This toothed pulley takes a slider's motor torque from the belt to a short shaft. The belt is an S3M type with 3 mm pitch, 85 teeth and 15 mm width. The drive is 1:1, with 82.5 mm between shafts.

From the belt's middle, the shaft's 10.02 mm seat runs from -13 mm, where a bearing stands, to +10 mm, where a collar stops the pulley. It carries a key, 3 x 3 x 12 mm, that stands 1.2 mm proud. Two loose rims, 31 mm outside, 22.1 mm inside and 1 mm thick, must be held on your part to keep the belt in place. The bore round it is 38 mm.

Torque is 0.45 N m running and 0.85 N m at most, in both directions, at up to 2,000 rpm. The belt pulls with 78 N. Plan for 2,000 a year, working under a cover.

With two equal pulleys, 85 teeth and 82.5 mm between centres, the tooth count is fixed: 85 - 2 x 82.5 / 3 = 30. Toothed aluminium bar already has that form, so the pulley is turned from it, bored and broached for the key. No gear cutting is needed.

The toothed part is 17 mm wide, which gives the belt 1 mm on each side. Beyond it a 22 mm seat carries a rim at each end. A small bead, staked outward from the face, holds the rim on without screws. The whole is 20 mm long and fits between collar and bearing.

A press of 0.02 mm on the shaft keeps the pulley true and free of play when the torque reverses, and the key secures it. At 0.85 N m the key's side sees 170 N on 9 x 1.2 mm, or 16 MPa, which is light for aluminium. Over the 1.4 mm keyway more than 4 mm of metal stay under the rim seats.

The part in CadQuery (millimetres):

```python
"""Driven pulley. Pressed on its shaft, over a key."""

import math
import cadquery as cq

LEAD_IN = 0.3
BELT_PITCH = 3
PULLEY_TEETH, PULLEY_D, PULLEY_WIDTH = 30, 27.9, 17  # S3M
PITCH_R = PULLEY_TEETH * BELT_PITCH / (2 * math.pi)
FLANK_R, FLANK_SPAN, TOOTH_HEIGHT, TOOTH_TIP_R, TOOTH_ROOT_R = 1.975, 1.95, 1.11, 0.28, 0.15  # groove for an S3M belt
RIM_THICK = 1
RIM_SEAT_D = 22
BEAD_HIGH = 0.5
BEAD_OUT = 0.4
STAKE_R = 10.2
STAKE_WIDTH = 1
STAKE_DEPTH = 0.44
PULLEY_HALF = PULLEY_WIDTH / 2 + RIM_THICK + BEAD_HIGH
DRIVEN_BORE = 10
KEY_SIZE = 3
KEYWAY = 1.4


def toothed_ring():
    """Each flank of a groove is an arc about a point of the pitch line, and the tips are rounded for the roots of the belt's teeth."""
    lean = math.asin((PITCH_R - PULLEY_D / 2 + TOOTH_HEIGHT) / FLANK_R)

    def flank(angle, side):
        return (PITCH_R - FLANK_R * math.sin(angle), side * (FLANK_R * math.cos(angle) - FLANK_SPAN / 2))

    groove = (
        cq.Workplane("XY")
        .moveTo(*flank(0, 1))
        .threePointArc(flank(lean / 2, 1), flank(lean, 1))
        .lineTo(*flank(lean, -1))
        .threePointArc(flank(lean / 2, -1), flank(0, -1))
        .close()
        .extrude(PULLEY_WIDTH / 2, both=True)
        .edges("|Z").edges("<X").fillet(TOOTH_ROOT_R)
        .val()
    )
    grooves = cq.Workplane("XY").polarArray(0, 0, 360, PULLEY_TEETH).eachpoint(lambda loc: groove.moved(loc))
    return (
        cq.Workplane("XY")
        .circle(PULLEY_D / 2)
        .extrude(PULLEY_WIDTH / 2, both=True)
        .cut(grooves)
        .edges("|Z")
        .filter(lambda e: math.hypot(e.Center().x, e.Center().y) > PULLEY_D / 2 - 0.01)
        .fillet(TOOTH_TIP_R)
    )


def pulley(bore_d):
    """30 teeth between the seats of two rims, which beads staked from its faces hold on; the belt's middle is z = 0."""
    seat = RIM_SEAT_D / 2
    body = toothed_ring().union(cq.Workplane("XY").circle(seat).extrude(PULLEY_HALF, both=True))
    for s in (-1, 1):
        bead = cq.Workplane("XY").workplane(offset=s * PULLEY_HALF).circle(seat + BEAD_OUT).extrude(-s * BEAD_HIGH)
        body = body.union(bead)
    body = (
        body.faces(">Z").workplane().hole(bore_d)
        .faces("<Z or >Z").edges(cq.selectors.RadiusNthSelector(0)).chamfer(LEAD_IN)
    )
    for s in (-1, 1):
        face = s * PULLEY_HALF
        stake = (
            cq.Workplane("XZ")
            .polyline([(STAKE_R - STAKE_WIDTH / 2, face), (STAKE_R, face - s * STAKE_DEPTH), (STAKE_R + STAKE_WIDTH / 2, face)])
            .close()
            .revolve(360, (0, 0, 0), (0, 1, 0))
        )
        body = body.cut(stake)
    return body


keyway = cq.Workplane("XY").box(DRIVEN_BORE / 2 + KEYWAY, KEY_SIZE, 2 * PULLEY_HALF, centered=(False, True, True))

result = pulley(DRIVEN_BORE).cut(keyway)
```
